Holds one razor against a grooved roller that film runs over. Several stand side by side on a bar, and the operator moves or removes each one alone. Datum: the bar's axis; u points to the roller, v upward in the holder's own view. In the machine the holder is the other way up: v points down.

- Bar: 35 mm round, with a flat 15.5 mm below its axis.
- Strap on that flat: 62 × 16 × 10 mm, two 5.5 mm holes 48 mm apart.
- Razor: 43 × 22 × 0.3 mm, middle at u 53, v −29.5, edge at u 64. Its two outer holes are 25 mm apart. A 3 mm clamp plate and M4 cap screws lie on it.
- Roller: radius 50 mm, axis at u 111.5, v −2.3.
- Razors may stand 30 mm apart.
- A snagged web can pull 200 N at the edge.
- 280 a year.

A closed ring would have to come off the end of the bar, past every other holder. So the bar's seat is a U, 35 mm wide and open below, and the holder comes off once its strap is undone. In the machine the U opens upward, so the holder then drops off the bar, bare razor and all. Neighbours 30 mm apart leave 6.7 mm free, too little for a key to the razor's screws, so the razor stays in. With the bar swung back from the roller, the operator, in cut-resistant gloves, must hold the holder up from below, away from the razor, while undoing the strap from above.

The strap's seat is at v −15, the bar's flat at −15.5. That 0.5 mm gap makes the strap press on the flat and draw the bar into the U. The flat also sets the razor's angle and resists 200 N × 64 mm = 12.8 N m.

I mill it from 6061 bar, 16 mm thick. With razor, clamp and screw heads that makes 23.3 mm, inside the 30 mm spacing. The M5 threads are 20 mm deep, as aluminium needs a long engagement.

A leg down to v −52 backs the razor. It ends at u 58, so 6 mm of blade stands free and the leg stays over 3 mm from the roller. The M4 holes are blind, 12 mm deep.

The model, in CadQuery:

```python
"""Blade holder."""

import cadquery as cq


def row_of(count, pitch, middle=0):
    return [middle + (k - (count - 1) / 2) * pitch for k in range(count)]


BLADE_BAR_D = 35
BLADE_FLAT = 15.5
HOLDER_T = 16
STRAP_SCREWS = row_of(2, 48)
STRAP_SEAT = 0.5 - BLADE_FLAT
STRAP_TAP = 20
HOLDER_OUTLINE = [(-31, STRAP_SEAT), (39, STRAP_SEAT, 6.5), (39, -52, 4), (58, -52, 8), (58, -6, 8), (22, 27, 20), (-31, 27, 20)]
RAZOR_AT = (53, -29.5)
RAZOR_HOLES = [(RAZOR_AT[0], v) for v in row_of(2, 25, RAZOR_AT[1])]


def rounded(corners, thickness):
    """A plate below z = 0 with a polygon outline; a third number rounds that corner."""
    plate = cq.Workplane("XY").polyline([corner[:2] for corner in corners]).close().extrude(-thickness)
    for x, y, *radius in corners:
        if radius:
            corner_edge = cq.selectors.NearestToPointSelector((x, y, -thickness / 2))
            plate = plate.edges("|Z").edges(corner_edge).fillet(radius[0])
    return plate


def make_blade_holder():
    blade_slot = (
        cq.Workplane("XY")
        .center(0, -BLADE_BAR_D / 2)
        .slot2D(2 * BLADE_BAR_D, BLADE_BAR_D, 90)
        .extrude(-HOLDER_T)
    )
    strap_holes = (
        cq.Workplane("XZ", origin=(0, STRAP_SEAT, 0))
        .pushPoints([(x, -HOLDER_T / 2) for x in STRAP_SCREWS])
        .circle(5 / 2)
        .extrude(-STRAP_TAP)
    )
    razor_holes = cq.Workplane("XY").pushPoints(RAZOR_HOLES).circle(4 / 2).extrude(-12)
    return rounded(HOLDER_OUTLINE, HOLDER_T).cut(blade_slot).cut(strap_holes).cut(razor_holes)


result = make_blade_holder()
```
